- A plastic spray tank stands 5 mm above a metal deck, and its sump drops through an opening in that deck. Electronics lie below. Keep rain and spilt chemical out of the opening.
- Datum: the opening's centre. The opening is 192 mm wide and 172 mm long, with 22 mm corners.
- Two of the tank's metal feet, 18 mm across, stand at x = ±105, y = 66 mm. Their bolt holes also lead into the bay.
- The tank's floor is flat for 12 mm outside the opening and for 16 mm around each foot's centre, except at the opening's four corners. There the sump's sloping root reaches up to 3.8 mm outside the edge and hangs up to 2.7 mm below the floor.
- The gap varies a little, as the tank is moulded without a core.
- The tank comes off for service.
- 150 needed yearly.

The seal must follow an uneven plastic floor without lifting the tank off its feet, so it has to be soft. Closed-cell foam does this and doesn't soak up liquid. I make it 7 mm thick; in the 5 mm gap it is squeezed by 2 mm, or 29 %, which leaves travel for a floor that is not quite flat.

The inside follows the opening, 192 x 172 mm, and the band is 8 mm wide. At the opening's corners the sump's root pinches the band's inner edge to 2.3 mm, but 4.2 mm of the width still lies on flat floor and seals as elsewhere. The two feet touch the opening's edge, so the band can't pass between. It bulges round them instead: a 30 mm disc with a 19 mm hole leaves 5.5 mm of foam outboard of each foot, and the bolt holes lie on the dry side.

One piece has no joints to leak. It is laser-cut from sheet, so this outline needs no die at 150 a year.

The model, in OpenSCAD:

```openscad
// Sump seal. Shuts the gap between the deck and the spray tank; it runs round two of the tank's feet (its inserts).
//
// The opening's centre lies at x = 0, y = 112; z = 0 is the top of the deck.

$fn = 96;

SPRAY_BOLTS = [[-145, -72], [145, -72], [-105, 178], [105, 178]];
INSERT_FLANGE_D = 18;
SEAL_T = 7;  // foam round the sump
SEAL_W = 8;
SUMP_X = 86;
SUMP_Y = [36, 188];
SUMP_R = 12;
SUMP_COVE = 8;
UPPER_MARGIN = SUMP_COVE + 2;
eps = 0.01;

rear = [for (p = SPRAY_BOLTS) if (p[1] > 0) p];

module sump_opening(margin) {
    translate([0, (SUMP_Y[0] + SUMP_Y[1]) / 2])
        offset(r = SUMP_R + margin)
            square([2 * (SUMP_X - SUMP_R), SUMP_Y[1] - SUMP_Y[0] - 2 * SUMP_R], center = true);
}

module seal() {
    linear_extrude(SEAL_T)
        difference() {
            union() {
                sump_opening(UPPER_MARGIN + SEAL_W);
                for (p = rear)
                    translate(p) circle(INSERT_FLANGE_D / 2 + SEAL_W - 2);
            }
            for (p = rear)
                translate(p) circle(INSERT_FLANGE_D / 2 + 0.5);
            sump_opening(UPPER_MARGIN);
        }
}

seal();
```
